- Hand lever of a motorcycle's front brake, to match bright metal trim.
- Datum: pivot axis, middle of its fork. x forward, y inboard, z up; mm.
- Pivot: 8.9 shank; fork slot 10 wide, its floor at y 12.
- Piston: flat end 9 across, centred at x −25.5, y −1.5 at rest. It moves 11 toward +y in 25° of swing.
- Forward stop: a flat on the fork, 7.5 from the pivot's axis, facing away from it at 40° from +x toward +y. Touches 1.5° forward of rest.
- Switch: 3 mm plunger pointing +x, tip at x −3, y 18, z −14.5, held in at rest.
- Hand: 200 N, 130 outboard. Blunt end at least 16 across.
- Grip: 34 across, axis at x −65; keep 10 clear at full swing.
- Greased at service; outdoors. 20,000 a year.

The nose is an R 12 arc that touches the piston 23 mm from the pivot at rest, a ratio of 130 / 23 = 5.65. Over the swing its contact crosses the stem's middle, from 2.5 mm on one side to 1.1 mm on the other, which limits tilting.

The blade is a full oval that slims outward as the bending moment falls. At 38 mm out it is 16.4 × 16 mm and carries 200 × 92 = 18.4 Nm, about 38 MPa. Its curve leaves about 17 mm to the grip at full swing.

The end is a 19.5 mm ball. That is too thick for sound pressure die casting, so the lever is gravity die cast in A356-T6, parted along the blade and polished.

Hub faces, bore, nose and tail are machined, since they set the play that lets the piston return fully to its own stop. The hub is 9.8 mm thick, 0.2 mm less than the slot. The tail meets the forward stop, and a cast peg under it works the switch.

The part in CadQuery (millimetres):

```python
"""Lever."""

from math import copysign, cos, radians, sin, tan
import cadquery as cq

STOCK = 1.1
SLOT = 10
PIVOT = 9
STOP_ANGLE = 40
STOP_OUT = 7.5
HEEL = 9
HEEL_DRAFT = 2
PARTING = -3
BALL = 19.5
NECK_BLEND = 22
HUB, HUB_R, TAIL_R, PEG_Y, PEG_R, PEG_END = SLOT - 0.2, 6.5, 4.5, 18, 3, -17  # the tail is the forward stop, its peg works the switch
PLAY = 1.5  # degrees from rest to that stop, so that the lever lets the piston uncover the relief port
NOSE, NOSE_AT, NOSE_ARC = 12, (-23, -13.5), (80, 135)  # a wide arc that rocks across the middle of the piston's stem
KNUCKLE = (-17.5, 5.35)  # meets the slot's floor at the end of the swing
NOSE_STOCK, DRESS_CUTTER = 1.3, 4  # nose and tail are milled true to the pivot
BLADE = [  # out from the pivot, forward, up, heading in degrees, half width, half height
    (20, 3, 0, 0, 5, 3), (38, 4.5, -3, 2, 8.2, 8), (56, 5.5, -3, 7, 7.5, 8.2), (74, 9.5, -2.8, 15, 6.3, 8.5), (92, 15.5, -2.1, 21, 5.6, 8.6),
    (109, 23, -1.2, 26, 5.3, 8.3), (126, 32, -0.2, 29, 5, 7.2), (143, 42, 1.2, 30, 4.8, 5.4), (160, 52, 3.4, 30, 4.7, 4.7)]
BALL_AT, BALL_AIM = (55.3, -166, 4.4), (80, 30)  # the neck's angle from upright, and its heading
TAIL_FLAT = (9.3, 19)  # the cutter's travel along the tail


def polar(radius, angle):
    """A vector in the plane, by length and angle in degrees."""
    return cq.Vector(radius * cos(radians(angle)), radius * sin(radians(angle)))


def rounded(path, points, radii):
    """Carry a path on from the first point through the others, with rounded corners."""
    points = [cq.Vector(p) for p in points]
    for before, corner, after, radius in zip(points, points[1:], points[2:], radii):
        back, ahead = (before - corner).normalized(), (after - corner).normalized()
        reach = radius / tan(back.getAngle(ahead) / 2)
        start, end = corner + back * reach, corner + ahead * reach
        path = path.lineTo(start.x, start.y).tangentArcPoint(end, relative=False)
    return path.lineTo(points[-1].x, points[-1].y)


def drafted(outline, up, down, taper):
    """An outline on z = 0, raised and sunk with draft both ways from that parting."""
    raised = cq.Workplane(obj=outline).extrude(up, taper=taper)
    return cq.Workplane(obj=outline).extrude(down, taper=taper).mirror("XY").union(raised)


def blade_section(out, forward, up, heading, half_width, half_height):
    """A full oval across the blade."""
    def full(v):
        return copysign(abs(v) ** 0.8, v)
    h = radians(heading)
    plane = cq.Plane(origin=(forward, -out, up), xDir=(cos(h), sin(h), 0), normal=(sin(h), -cos(h), 0))
    points = [(half_width * full(sin(a)), half_height * full(cos(a))) for a in map(radians, range(15, 360, 30))]
    return cq.Workplane(plane).spline(points, periodic=True, makeWire=True).val()


def ball_end():
    """The ball, with the neck that runs into the blade along -z."""
    neck_end = polar(BALL / 2 + NECK_BLEND, -33) + polar(NECK_BLEND, 147 + 32)
    return (
        cq.Workplane("XZ")
        .moveTo(0, BALL / 2)
        .threePointArc(polar(BALL / 2, 28.5), polar(BALL / 2, -33))
        .tangentArcPoint(neck_end, relative=False)
        .lineTo(0, neck_end.y)
        .close()
        .revolve(360, (0, 0, 0), (0, 1, 0))
    )


def lever_casting():
    """The lever as it leaves the die."""
    nose_at = cq.Vector(NOSE_AT[0], NOSE_AT[1] + NOSE_STOCK)
    nose_from, nose_to = NOSE_ARC[0], NOSE_ARC[0] + 40
    nose_start = nose_at + polar(NOSE, nose_from)
    tip_end = nose_at + polar(NOSE - 2.3, nose_to) + polar(2.3, nose_to + 106)
    tail_at = cq.Vector(0, PEG_Y)
    tail_from, tail_to = STOP_ANGLE + 20, STOP_ANGLE + 180
    tail_start, tail_end = tail_at + polar(TAIL_R, tail_from), tail_at + polar(TAIL_R, tail_to)

    heel = (
        cq.Workplane("XY")
        .moveTo(nose_start.x, nose_start.y)
        .threePointArc(nose_at + polar(NOSE, nose_from + 20), nose_at + polar(NOSE, nose_to))
        .tangentArcPoint(tip_end, relative=False)
    )
    heel = rounded(
        heel,
        [tip_end, tip_end + polar(26, nose_to + 106 + 90), (1, -44), (7, -44), (11.3, -24),
         tail_start - polar(10.3, tail_from + 90), tail_start],
        [40, 2, 2, 40, 8],
    )
    heel = heel.threePointArc(tail_at + polar(TAIL_R, tail_from + 80), tail_end)
    heel = rounded(
        heel,
        [tail_end, tail_end + polar(6.2, tail_to + 90), KNUCKLE, nose_start - polar(2.6, nose_from + 90), nose_start],
        [1.5, 2.5, 2.2],
    )
    outline = cq.Face.makeFromWires(heel.close().val())
    plate = (
        drafted(outline, HEEL / 2 - PARTING, HEEL / 2 + PARTING, HEEL_DRAFT)
        .faces("<Z or >Z").edges().fillet(0.8)
    )

    knob = (
        ball_end()
        .rotate((0, 0, 0), (0, 0, 1), 90)
        .rotate((0, 0, 0), (1, 0, 0), BALL_AIM[0])
        .rotate((0, 0, 0), (0, 0, 1), BALL_AIM[1])
        .translate(BALL_AT)
    )
    lever = (
        cq.Workplane(obj=cq.Solid.makeLoft([blade_section(*row) for row in BLADE]))
        .union(knob)
        .union(plate.translate((0, 0, PARTING)))
    )
    for side in (1, -1):
        lever = lever.union(cq.Solid.makeCone(
            HUB_R, HUB_R - 0.3, (HUB - HEEL) / 2 + STOCK, cq.Vector(0, 0, side * HEEL / 2), cq.Vector(0, 0, side)))
    return lever.union(cq.Solid.makeCone(
        PEG_R - 0.15, PEG_R + 0.3, PARTING - PEG_END - 0.3, cq.Vector(0, PEG_Y, PEG_END), cq.Vector(0, 0, 1)))


facing = cq.Workplane("XY").workplane(offset=HUB / 2).circle(HUB_R + 1).extrude(2)
bore = cq.Workplane("XY").circle(PIVOT / 2).extrude(HUB, both=True)

centre = cq.Vector(*NOSE_AT)
middle = sum(NOSE_ARC) / 2
inner, outer = NOSE, NOSE + DRESS_CUTTER
start = centre + polar(inner, NOSE_ARC[0])
nose = (
    cq.Workplane("XY")
    .workplane(offset=-HUB / 2)
    .moveTo(start.x, start.y)
    .threePointArc(centre + polar(inner, middle), centre + polar(inner, NOSE_ARC[1]))
    .tangentArcPoint(centre + polar(outer, NOSE_ARC[1]), relative=False)
    .threePointArc(centre + polar(outer, middle), centre + polar(outer, NOSE_ARC[0]))
    .tangentArcPoint(start, relative=False)
    .close()
    .extrude(HUB)
)
tail = (
    cq.Workplane("XY")
    .workplane(offset=-HUB / 2)
    .center(STOP_OUT - DRESS_CUTTER / 2, sum(TAIL_FLAT) / 2)
    .slot2D(TAIL_FLAT[1] - TAIL_FLAT[0] + DRESS_CUTTER, DRESS_CUTTER, 90)
    .extrude(HUB)
    .rotate((0, 0, 0), (0, 0, 1), STOP_ANGLE - PLAY)
)

result = (
    lever_casting()
    .cut(facing)
    .cut(facing.mirror("XY"))
    .cut(bore)
    .cut(nose)
    .cut(tail)
)
```
